Design the rear half of a delivery robot's base shell. Datum: floor under the robot's middle; x right, y rear, z up, mm.

The front half ends at y 58 at z 30, leans back 3° up to z 176, then steps to y 108. Its section: sides at x ±232, 1° draft, crease at z 186, then 34 inward to the top at z 224; a swelling beside each wheel reaches ±242. There its 3 mm edge is halved inside, 6 deep, up to z 126.

Bumper: fits y 272, corner radius 100, up to z 60; lead at x −72, z 44. Posts: M5, (±150, 152), top z 219. Masts: x ±202–222, y 124–164, each inside an upright, x ±199–229, y 98–171, that starts at z 224.5; the shell must come off rearward past them. Dock panel: 138 x 88, z 74–162, face y 266. Cover: 2 thick, flush, 43 inside the outline.

Spills must drain over the castors (±112, 192). Resistors inside need air. 1,000 yearly.

The visible shape and the yearly number suit injection moulding: ABS, 3 mm thick, painted. The outside carries on the front half's section, with 1° of draft.

It must leave rearward past standing masts, so the two mast slots in the top are open toward the seam. A 0.3 mm gap separates the halves. Beside each wheel a tongue of half the wall's thickness enters the front's halved edge and keeps the surfaces flush.

The dock's opening and eight vent slots, each 44 x 3.5 mm, face rearward. One slide forms them all.

The cover's seat lies 2 mm down, with a gutter 7 mm wide round it. Two 5 mm holes at (±125, 226.5) drain it inside the castors' swivel circles. The moulding is fed from a point under the cover, where the mark is hidden and drilled out. Two holes of 6.5 mm over the posts leave 1.5 mm for tolerances.

CAD program (build123d, mm):

```python
"""Rear shell."""

import functools
import math
from build123d import *

WALL = 3  # all ABS shells
M5_CLEAR = 5.5
LEAD_HOLE = 10
BASE_X, BASE_Y, BASE_R = 232, 272, 100
RIM_Z, CREASE_Z, BASE_TOP = 30, 186, 224
BASE_BEVEL = 34
ARCH_X, ARCH_FOOT, ARCH_HEAD, ARCH_TOP, ARCH_R = 242, 114, 84, 184, 62  # the swelling over each drive wheel
COVER_INSET, COVER_T = 42, 2
SPLIT_Y, SPLIT_Z, SPLIT_TOP_Y, SPLIT_DRAFT, SPLIT_GAP = 58, 176, 108, 3, 0.3  # the seam between the front and the rear shell steps back from the wheels to the masts
LAP_L, LAP_TOP = 6, 126  # of the half lap that keeps the shells flush beside each wheel
SPRUE_HOLE, FRONT_SPRUES, REAR_SPRUE = 6, [(-125, -120), (125, -120)], (0, 160)  # each sprue is drilled out, under the cover
HATCH_X, HATCH_Y, NOSE_HATCH_X, NOSE_HATCH_Y, LIDAR_BAY_Y = 118, -62, 66, (-215, -152), -140  # under the cover, over the boards and round the lidar
GUTTER_W, GUTTER_DEEP, DRAIN_D, DRAIN_YS, REAR_DRAIN_X = 7, 4, 5, (-30, 30), 125  # under the cover's edge; spills run off over the drive wheels and the rear castors
SLOT_ZS, SLOT_L, SLOT_W = (97, 136), 156, 3.5
VENT_X, VENT_L, VENT_ZS = 104, 44, (106, 118, 130, 142)
LEAD_X, LEAD_Z = -72, 44  # holes for the bumpers' leads
REAR_POST = (150, 152)
POSTS = [(s * x, y) for x, y in ((80, -184), (150, 80), REAR_POST) for s in (-1, 1)]  # four under the front shell, two under the rear one
DOCK_X = 69
DOCK_Z = (74, 162)
INNER_X = 199
SIDE_T = 3
OUTER_X = 229
SKIN_X = INNER_X + SIDE_T
FOOT_Y = 98
REAR_Y = 171
MAST_Y = 144
MAST_W = 40
MAST_T = 20
BACK = (0, 1, 0)
SIDES = (-1, 1)


def lean(height, degrees=1.0):
    return height * math.tan(math.radians(degrees))


def outline(corners, inset=0.0, plane=Plane.XY):
    """A polygon with round corners (u, v, radius), counter-clockwise, moved in by inset (one value, or one for each side)."""
    count = len(corners)
    insets = inset if isinstance(inset, tuple) else (inset,) * count
    points = [Vector(u, v) for u, v, _ in corners]
    ways = [(points[(k + 1) % count] - points[k]).normalized() for k in range(count)]
    ends = []
    for k, (point, corner) in enumerate(zip(points, corners)):
        before, after = ways[k - 1], ways[k]
        sine = before.cross(after).Z
        point += (before * -insets[k] + after * insets[k - 1]) / sine
        radius = corner[2] and max(corner[2] - math.copysign(1, sine) * min(insets[k - 1], insets[k]), 0.6)
        half = math.acos(before.dot(after)) / 2
        crest = point + (after - before).normalized() * radius * (1 / math.cos(half) - 1)
        ends.append((point - before * radius * math.tan(half), crest, point + after * radius * math.tan(half), radius))
    edges = []
    for k, (start, crest, end, radius) in enumerate(ends):
        edges += [Edge.make_three_point_arc(start, crest, end)] if radius else []
        edges.append(Edge.make_line(end, ends[(k + 1) % count][0]))
    return Face(Wire(edges)).moved(Location(plane))


def oblong(u0, u1, v0, v1, radius=0):
    return [(u0, v0, radius), (u1, v0, radius), (u1, v1, radius), (u0, v1, radius)]


def mirrored(half):
    """The corners of a symmetric outline from those of its right half."""
    return half + [(-u, v, radius) for u, v, radius in reversed(half)]


def tapered(corners, rows, plane=Plane.XY, blends=()):
    """A solid through rows (height over the plane, inset of the outline); blends (height, radius) round its creases."""
    solid = Solid.make_loft([outline(corners, inset, plane.offset(height)).outer_wire() for height, inset in rows], ruled=True)
    for height, radius in blends:
        solid = solid.fillet(radius, [e for e in solid.edges() if all(abs(plane.to_local_coords(e @ t).Z - height) < 1e-3 for t in (0, 0.5, 1))])
    return solid


def prism(corners, start, end, plane=Plane.XY, inset=0.0):
    return Solid.extrude(outline(corners, inset, plane.offset(start)), plane.z_dir * (end - start))


def bevelled(corners, foot, crease, top, bevel, wall, blend, plane=Plane.XY):
    """A drafted wall from foot to crease, then a bevel in to a flat top. With wall: the room inside it."""
    shift = wall * math.tan(math.atan2(bevel, top - crease) / 2)
    back = wall * math.tan(math.atan2(top - crease, bevel) / 2)
    rows = [(foot - wall, wall - lean(wall)), (crease - shift, wall + lean(crease - shift - foot)), (top - wall, lean(crease - foot) + bevel + back)]
    return tapered(corners, rows, plane, [(height, radius - wall) for (height, _), radius in zip(rows[1:], blend) if radius])


def block(x0, x1, y0, y1, z0, z1):
    return Solid.make_box(x1 - x0, y1 - y0, z1 - z0, Plane((x0, y0, z0)))


def rod(start, way, diameter, length, draft=0.0):
    """A round body from start along way; with draft it widens as it goes."""
    plane = Plane(start, z_dir=way)
    if draft:
        return Solid.make_cone(diameter / 2, diameter / 2 + lean(length, draft), length, plane)
    return Solid.make_cylinder(diameter / 2, length, plane)


def holes(points, diameter, plane=Plane.XY, span=(-1000, 1000)):
    """Drills the piece under construction at points of a plane, over span along its normal."""
    add([rod(plane.from_local_coords((u, v, span[0])), plane.z_dir, diameter, span[1] - span[0]) for u, v in points], mode=Mode.SUBTRACT)


BASE_PLAN = oblong(-BASE_X, BASE_X, -BASE_Y, BASE_Y, BASE_R)


def both(shape):
    return [shape, shape.mirror(Plane.YZ)]


@functools.cache
def base_body(wall=0):
    """The base from outside; with wall, the room in it."""
    arch = mirrored([(ARCH_FOOT, 0, 0), (ARCH_HEAD, ARCH_TOP, ARCH_R)])
    side = Plane((0, 0, 0), x_dir=BACK, z_dir=(1, 0, lean(1)))
    swelling = tapered(arch, [(BASE_X - 10, wall * 1.5), (ARCH_X - wall, 24 + wall * 0.4)], side) & block(0, 300, -200, 200, RIM_Z - wall, 300)
    foot = tapered(oblong(INNER_X - 7, OUTER_X, FOOT_Y - 1, REAR_Y + 1, 8), [(CREASE_Z - 20, wall), (BASE_TOP - wall, wall + lean(58))])
    seat, island = BASE_TOP - COVER_T - wall, COVER_INSET + GUTTER_W + wall
    with BuildPart() as body:
        add(bevelled(BASE_PLAN, RIM_Z, CREASE_Z, BASE_TOP, BASE_BEVEL, wall, (12, 12)))
        add(both(swelling) + both(foot))
        add(tapered(BASE_PLAN, [(seat - GUTTER_DEEP, COVER_INSET + 0.4 - wall), (BASE_TOP, COVER_INSET - wall)]), mode=Mode.SUBTRACT)
        add(tapered(BASE_PLAN, [(seat - GUTTER_DEEP, island - 0.3), (seat, island)]))  # the cover's seat, inside the gutter
    return body.part


def base_openings(side):
    """What a slide forms in the front (-1) or the rear (1) of the base shell."""
    slot = lambda x, z, length: oblong(x - length / 2, x + length / 2, z - SLOT_W / 2, z + SLOT_W / 2, 1.5)
    shapes = [slot(0, z, SLOT_L) for z in SLOT_ZS] if side < 0 else [oblong(-DOCK_X - 1, DOCK_X + 1, DOCK_Z[0] - 1, DOCK_Z[1] + 1, 7)] + [slot(s * VENT_X, z, VENT_L) for s in SIDES for z in VENT_ZS]
    return [tapered(shape, [(-side * (BASE_Y - 8), 0.2), (-side * (BASE_Y + 2), -0.2)], Plane.XZ) for shape in shapes]


def before_seam(gap=0.0):
    """All that lies before the seam, to gap behind it."""
    low = lambda z: SPLIT_Y + gap + lean(z - RIM_Z, SPLIT_DRAFT)
    high = lambda z: SPLIT_TOP_Y + gap + lean(z - SPLIT_Z, SPLIT_DRAFT)
    step = SPLIT_Z - gap
    return prism([(-400, 0, 0), (low(0), 0, 0), (low(step), step, 0), (high(step), step, 0), (high(300), 300, 0), (-400, 300, 0)], -400, 400, Plane.YZ)


def seam_lap(play):
    """The inner half of the wall in the flats of both swellings, just before the seam, and the room between them."""
    edge = lambda z: SPLIT_Y + lean(z - RIM_Z, SPLIT_DRAFT)
    half = lambda z: ARCH_X - WALL / 2 + play - lean(z)
    top, front = LAP_TOP + 2 * play, -LAP_L - 2 * play
    strip = prism([(edge(0) + front, 0, 0), (edge(0) + 1, 0, 0), (edge(top) + 1, top, 0), (edge(top) + front, top, 0)], -400, 400, Plane.YZ)
    return strip & prism(mirrored([(half(0), 0, 0), (half(BASE_TOP), BASE_TOP, 0)]), -400, 400, Plane.XZ)


@functools.cache
def shell_body(side):
    """The front (-1) or the rear (1) of the base from outside."""
    return base_body() & before_seam() if side < 0 else base_body() - (before_seam(SPLIT_GAP) - seam_lap(-0.1))


def shell_moulding(side):
    """Each shell draws off level, past lidar, wheels and masts, with the robot above it left standing."""
    gutter, beyond = COVER_INSET + GUTTER_W / 2, SPLIT_TOP_Y + 20
    with BuildPart() as shell:
        add(shell_body(side))
        add(base_body(WALL), mode=Mode.SUBTRACT)
        add(base_openings(side), mode=Mode.SUBTRACT)
        if side < 0:
            add(seam_lap(0.1), mode=Mode.SUBTRACT)
            add(prism(oblong(-NOSE_HATCH_X, NOSE_HATCH_X, *NOSE_HATCH_Y, 8), CREASE_Z, BASE_TOP), mode=Mode.SUBTRACT)
            add(prism(mirrored([(NOSE_HATCH_X, LIDAR_BAY_Y, 8), (NOSE_HATCH_X, HATCH_Y, 8), (HATCH_X, HATCH_Y, 6), (HATCH_X, beyond, 0)]), CREASE_Z, BASE_TOP), mode=Mode.SUBTRACT)
            holes([(s * (BASE_X - gutter), y) for s in SIDES for y in DRAIN_YS], DRAIN_D)
        else:
            slot = oblong(SKIN_X - 1, SKIN_X + MAST_T + 1, FOOT_Y, MAST_Y + MAST_W / 2 + 1, 2)  # open toward the seam; the upright's skin covers it
            add(both(tapered(slot, [(BASE_TOP - 5, -0.4), (BASE_TOP + 1, 0)])), mode=Mode.SUBTRACT)
            holes([(s * REAR_DRAIN_X, BASE_Y - gutter) for s in SIDES], DRAIN_D)
        holes(POSTS, M5_CLEAR + 1)
    return shell.part


side = 1

with BuildPart() as shell:
    add(shell_moulding(side))
    holes(FRONT_SPRUES if side < 0 else [REAR_SPRUE], SPRUE_HOLE)
    holes([(LEAD_X, LEAD_Z)], LEAD_HOLE, Plane.XZ)

result = shell.part
```
